Two of these uprights form the front corners of a furnace casing, 30 a year. Heights are from the floor: the leg below ends at 635 mm and must not be touched, the frame's top is at 1,648, and a 50 mm square spigot, by which bolts in the leg locate the post, reaches up inside it to 705. A 6 mm front plate is held by M12 weld studs on the post's front face at 690, 1,150 and 1,610; the open door can pull it forward with 1.25 kN, while side sill and top rail, centred at 683 and 1,628, hold the post from behind, and the lining leaves 61 mm of width; a crane lifts the 1,200 kg furnace by 6 mm straps on the outer faces of its four corner posts.

A spigot that has to enter from below asks for a hollow section. Square tube of 60 × 60 × 3 has 54 mm inside, which takes the 50 mm spigot with 4 mm to spare and fits the 61 mm of room.

For strength I let the middle of the post take the door's whole pull: 1,250 N × 945 mm/4 = 295 Nm. With a section modulus of about 11,700 mm³ that is 25 N/mm². Lifting on two straps, 5.9 kN a post and 33 mm off its axis, gives about as much, so S235 is ample. The wall follows from the studs, since a drawn-arc stud wants a wall of at least a quarter of its diameter, and M12 gives 3 mm.

The post is sawn to 1,008 mm, from 640 to 1,648, which keeps it 5 mm clear of the leg. It needs no holes: the studs are welded on, and the open ends vent it.

The model, in CadQuery:

```python
"""Front post, upright; z = 0 is its foot, 640 above the floor."""

import cadquery as cq

LEG_TOP = 635
POST = 60
FRAME_WALL = 3
POST_FOOT = LEG_TOP + 5
FRAME_TOP = 1648


def pad(w, h, r, z0, z1):
    """A rectangle with corner radius r, from z0 to z1."""
    return (
        cq.Workplane("XY")
        .workplane(offset=z0)
        .rect(w, h)
        .extrude(z1 - z0)
        .edges("|Z")
        .fillet(r)
    )


def box_tube(w, h, wall, length):
    """Cold-formed hollow section along z."""
    outer = pad(w, h, 2 * wall, 0, length)
    return outer.cut(pad(w - 2 * wall, h - 2 * wall, wall, 0, length))


result = box_tube(POST, POST, FRAME_WALL, FRAME_TOP - POST_FOOT)
```
